We need the lower long member of the left side frame of a 3.65 m cutting machine. Measure from its front end and underside.

- Four 80 x 80 mm posts stand on it, centred at 40, 1230, 2420 and 3610 mm; their feet are 80 mm up. They tie it to a similar member above.
- Cross tubes, 60 mm wide, butt its inner face at 30, 1230, 2420 and 3620 mm.
- Outriggers, 80 mm wide and 40 mm high, butt its outer face at the posts, level with the underside. Their ends are 80 mm from the cross tubes' ends.
- Castor pads lie under both ends, and a plate 40 mm high lies against each end face, level with the underside.

The side carries 4.1 kN, spread along it, on feet 3534 mm apart. Nothing is screwed to this member. It stands in a dry workshop, and rolls on its castors only while it is moved in, before its feet are screwed down. 120 a year.

The neighbours leave an 80 x 80 mm space, so the free choice is what fills it. Square tube gives flat faces for every butt joint and is stiff both ways. S235 welds without preparation.

I take a 3 mm wall. If this member carried the whole 4.1 kN alone, the moment would be 4100 x 3534 / 8 = 1.8 kN m, and the stress 1.8 kN m / 22.2 cm³ = 81 MPa, about a third of yield. Alone it would also sag about 13 mm, so the frame depends on the posts to bring in the upper member.

The tube is sawn square to 3650 mm, which ends it flush with the outer faces of the end posts. It has no holes. It is welded into the frame and powder coated with it.

CAD program (CadQuery, mm):

```python
"""Bottom rail left. The origin is the middle of its front end, 40 mm above its underside; y runs to the rear."""

import cadquery as cq

FRAME_L = 3650
MAIN = 80
MAIN_TUBE = (MAIN, MAIN, 3)
TUBE_INSIDE_R = 2


def box_tube(plane, size, length):
    w, h, wall = size
    outside = (
        cq.Workplane(plane)
        .rect(w, h)
        .extrude(length)
        .edges("|Y")
        .fillet(wall + TUBE_INSIDE_R)
    )
    inside = (
        cq.Workplane(plane)
        .rect(w - 2 * wall, h - 2 * wall)
        .extrude(length)
        .edges("|Y")
        .fillet(TUBE_INSIDE_R)
    )
    return outside.cut(inside)


ALONG_Y = cq.Plane(origin=(0, 0, 0), xDir=(1, 0, 0), normal=(0, 1, 0))

result = box_tube(ALONG_Y, MAIN_TUBE, FRAME_L)
```
